Outline and mechanical holes are wanted for the main circuit board of a classroom robot car; the circuit is laid out separately. Datum: the board's centre, x toward the tail.

- Four posts, 5 mm across with M3 threads, at (±48, ±36).
- A card socket, 57 mm long, lies across the board at x 14.7. Pupils push the card in with up to 50 N.
- A power jack has its mouth at (55, −26.6). Its three flat tags, up to 3 mm wide, come through at (41.6, −26.6), (47.6, −26.6) and (44.6, −21.9); the last lies along x.
- Pupils pin on construction beams with 4.8 mm holes at 8 mm pitch, along both sides.
- Five points for crocodile clips, 8 mm apart, centred at (−16, 28).
- 500 a year, used indoors.

The board is FR4 of the usual 1.6 mm, 104 x 79 mm. Each long side has a row at 8 mm pitch: eleven 4.8 mm holes for beams, with a post at each end. The post holes are only 3.4 mm, because a 5 mm post would have almost no seat round a 4.8 mm hole.

The card's push decides the strength. Over the 96 mm between the posts, 50 N at x 14.7 bends the board with 50 x 33.3 x 62.7 / 96 = 1,090 N mm. With half the width counted as lost to holes that is about 65 MPa, which FR4 bears easily.

The jack's tags get slots 3.5 x 1 mm, measured after plating, since round holes would be much larger than the tags. Slots 3 mm long would be too short: a 3 mm tag has no play in 3 mm, and the round ends take a little more, so it wouldn't go in. In 3.5 mm it has 0.25 mm at each end. The jack's mouth stands 3 mm past the board's edge, so a plug goes fully home. Five 4.6 mm holes take the clips.

The part in CadQuery (millimetres):

```python
"""Expansion board."""

import cadquery as cq

M3_CLEAR = 3.4
BEAM_PITCH, BEAM_HOLE = 8, 4.8  # construction beams and bricks
PITCH = 2.54
PCB_T = 1.6
BOARD_L = 104
BOARD_W = 79
BOARD_ROW_Y = 36
BOARD_HOLES = 13
BOARD_POST_X = (BOARD_HOLES - 1) * BEAM_PITCH / 2
CLIP_PADS, CLIP_PAD_X, CLIP_PAD_Y, CLIP_HOLE = 5, -16, 28, 4.6
BOARD_AT = {"barrel jack": (55, -26.6), "power switch": (32.4, -28), "card socket": (14.7, 0), "battery socket": (48.8, -15.7),
            "coil": (45.3, 4.5), "capacitor": (31.8, 4), "buzzer": (44.7, 16.7), "phone jack": (52, 26.7), "trimmer": (-40, 22),
            "green socket": (-2.3, -27.8), "blue socket": (-3.6, -21), "yellow socket": (-18.2, -27.8), "SPI socket": (-35.9, -27.8),
            "serial header": (3.4, 18.6), "V1 select": (-2.5, 4.3), "V2 select": (-2.5, 4.3 - PITCH)}
JACK_TAGS, JACK_SLOT = [(-13.4, 0, 90), (-7.4, 0, 90), (-10.4, 4.7, 0)], (3.5, 1)  # DC-005: pin, sleeve and break contact, from its mouth; slots after plating, for tags up to 3 wide

board = (
    cq.Workplane("XY")
    .box(BOARD_L, BOARD_W, PCB_T, centered=(True, True, False))
    .faces(">Z")
    .workplane(origin=(0, 0, 0))
    .rarray(BEAM_PITCH, 2 * BOARD_ROW_Y, BOARD_HOLES - 2, 2)
    .hole(BEAM_HOLE)
    .rarray(2 * BOARD_POST_X, 2 * BOARD_ROW_Y, 2, 2)
    .hole(M3_CLEAR)  # smaller than the rest of the row, so that the posts have a seat
    .center(CLIP_PAD_X, CLIP_PAD_Y)
    .rarray(BEAM_PITCH, 1, CLIP_PADS, 1)
    .hole(CLIP_HOLE)
)

jack_x, jack_y = BOARD_AT["barrel jack"]
for x, y, turn in JACK_TAGS:
    slot = cq.Workplane("XY", origin=(jack_x + x, jack_y + y, 0)).slot2D(*JACK_SLOT, turn).extrude(PCB_T)
    board = board.cut(slot)

result = board
```
